A wheel drive for a small indoor robot needs its last intermediate gear, which takes torque from one shaft and passes it to the output gear. It turns freely on a fixed 3 mm steel pin between case faces at z = 4.1 and z = 16.5.

The driving pinion is nylon, module 0.8, 12 teeth, profile shift +0.3, 16.8 mm away, from z = 11.5 to 16.8. The driven gear is nylon, module 0.8, 42 teeth, shift −0.2, 22.8 mm away, from z = 4.5 to 11. This gear must give 2.5 to 1 on its input and 2.8 to 1 on its output. It carries 0.24 N·m at peak and turns at about 500 rpm in grease. 6,000 are needed a year.

The ratios fix 30 teeth for the wheel and 15 for the pinion. One moulding joins them, so no joint between the two has to carry torque. Acetal suits the greased steel pin and avoids running nylon on nylon.

The peak tooth force on the pinion is 0.24 / 0.006 = 40 N. Over 6.5 mm of engaged face, with a form factor of 0.3, it bends the tooth at 26 MPa. The pinion is 8 mm long and overlaps its mate at both ends.

The wheel is 4 mm wide. A recess 1.2 mm deep in its outer face leaves a 2.8 mm web, and the gate sits in that recess, clear of the end face that rubs on the case. The bore is 3.12 mm. At 12 mm overall, the gear has 0.4 mm of end float.

The model, in build123d:

```python
"""Third cluster."""

from functools import cache
from math import acos, cos, degrees, pi, radians, sin, tan
from build123d import *

DRAFT, FINE = 1, 0.6  # degrees on walls; on ribs, bosses and deep pockets
STAGES = [(0.5, 12, 35, 0.3), (0.5, 14, 34, 0.2), (0.8, 12, 30, 0.3), (0.8, 15, 42, 0.2)]  # module, pinion, wheel, shift: 49.58 to 1
PINION_Z = [(3.5, 7.7), (7.5, 11.8), (11.8, 16.8), (4.3, 12.3)]
WHEEL_Z = [(4.5, 7.5), (8, 11.5), (12.3, 16.3), (4.5, 11)]
GEAR_PINS = [2, 2, 3]
GEAR_PLAY = 0.12
BACKLASH = 0.12


def polar(r, angle, centre=(0, 0)):
    return centre[0] + r * cos(radians(angle)), centre[1] + r * sin(radians(angle))


def lean(height, draft=FINE):
    return abs(height) * tan(radians(draft))


def plan(points, radius=0):
    """A polygon; a point's third number, or else radius, rounds its corner."""
    corners = [p[:2] for p in points]
    turning = sum(a[0] * b[1] - b[0] * a[1] for a, b in zip(corners, corners[1:] + corners[:1]))
    with BuildSketch() as sketch:
        Polygon(*(corners if turning > 0 else corners[::-1]), align=None)
        for p in points:
            if r := p[2] if len(p) > 2 else radius:
                fillet(sketch.vertices().sort_by_distance((*p[:2], 0))[0], r)
    return sketch.sketch


def teeth(module, count, shift):
    """A spur gear with 20 degree involute teeth; one tooth points along x."""
    alpha, pitch = radians(20), module * count / 2
    base, tip, root = pitch * cos(alpha), pitch + module * (1 + shift), pitch - module * (1.25 - shift)
    involute = lambda r: tan(acos(base / r)) - acos(base / r)
    thickness = module * (pi / 2 + 2 * shift * tan(alpha)) - BACKLASH * module / 2 - 0.02
    half = lambda r: degrees(thickness / (2 * pitch) + involute(pitch) - involute(max(r, base)))
    flank = [max(base, root), (max(base, root) + tip) / 2, tip]
    edges = []
    for angle in (k * 360 / count for k in range(count)):
        for side in (-1, 1):
            edges.append(Edge.make_three_point_arc(*(polar(r, angle + side * half(r)) for r in flank)))
            if root < base:
                edges.append(Edge.make_line(*(polar(r, angle + side * half(r)) for r in (root, base))))
        edges.append(Edge.make_three_point_arc(*(polar(tip, angle + side * half(tip)) for side in (-1, 0, 1))))
        edges.append(Edge.make_three_point_arc(*(polar(root, angle + a) for a in (half(root), 180 / count, 360 / count - half(root)))))
    with BuildSketch() as sketch:
        make_face(edges)
    return sketch.sketch


def block(sketch, root, tip, draft=DRAFT, mode=Mode.ADD):
    """Extrudes a plan from the level root to the level tip; it narrows on the way."""
    with BuildPart(mode=Mode.PRIVATE) as prism:
        extrude(sketch, amount=abs(tip - root), dir=(0, 0, 1), taper=draft)
    add((prism.part if tip > root else prism.part.mirror(Plane.XY)).moved(Pos(0, 0, root)), mode=mode)


def boss(d, root, tip, draft=FINE, mode=Mode.ADD):
    """A round boss, d across at its tip."""
    base, height = Plane((0, 0, root), z_dir=(0, 0, 1 if tip > root else -1)), abs(tip - root)
    add(Solid.make_cone(d / 2 + lean(height, draft), d / 2, height, base) if draft else Solid.make_cylinder(d / 2, height, base), mode=mode)


def bore(d, mouth, floor, draft=0):
    boss(d, mouth, floor, draft, Mode.SUBTRACT)


def turned(points, mode=Mode.ADD):
    """Revolves an outline of (radius, z) about z."""
    add(revolve(plan(points).moved(Plane.XZ.location), Axis.Z, mode=Mode.PRIVATE), mode=mode)


def cluster_span(k):
    levels = (*WHEEL_Z[k], *PINION_Z[k + 1])
    return min(levels), max(levels)


def cluster(k):
    """The wheel of one stage and the pinion of the next, in one moulding."""
    (module, _, wheel, shift), (next_module, pinion, _, next_shift) = STAGES[k], STAGES[k + 1]
    low, high = WHEEL_Z[k]
    start, end = PINION_Z[k + 1]
    with BuildPart() as part:
        block(teeth(module, wheel, -shift), low, high, 0)
        block(teeth(next_module, pinion, next_shift), min(start, high), end, 0)
        if high - low > 3:  # a wide wheel is cored to a web
            face, way = (low, 1) if start > low else (high, -1)
            rim = module * wheel / 2 - 2.5 * module - 1
            turned([(3.2, face), (rim, face), (rim - 0.3, face + way * 1.2), (3.5, face + way * 1.2)], Mode.SUBTRACT)
        bore(GEAR_PINS[k] + GEAR_PLAY, *cluster_span(k))
    return part.part


@cache
def make_third_cluster():
    return cluster(2)


result = make_third_cluster()
```
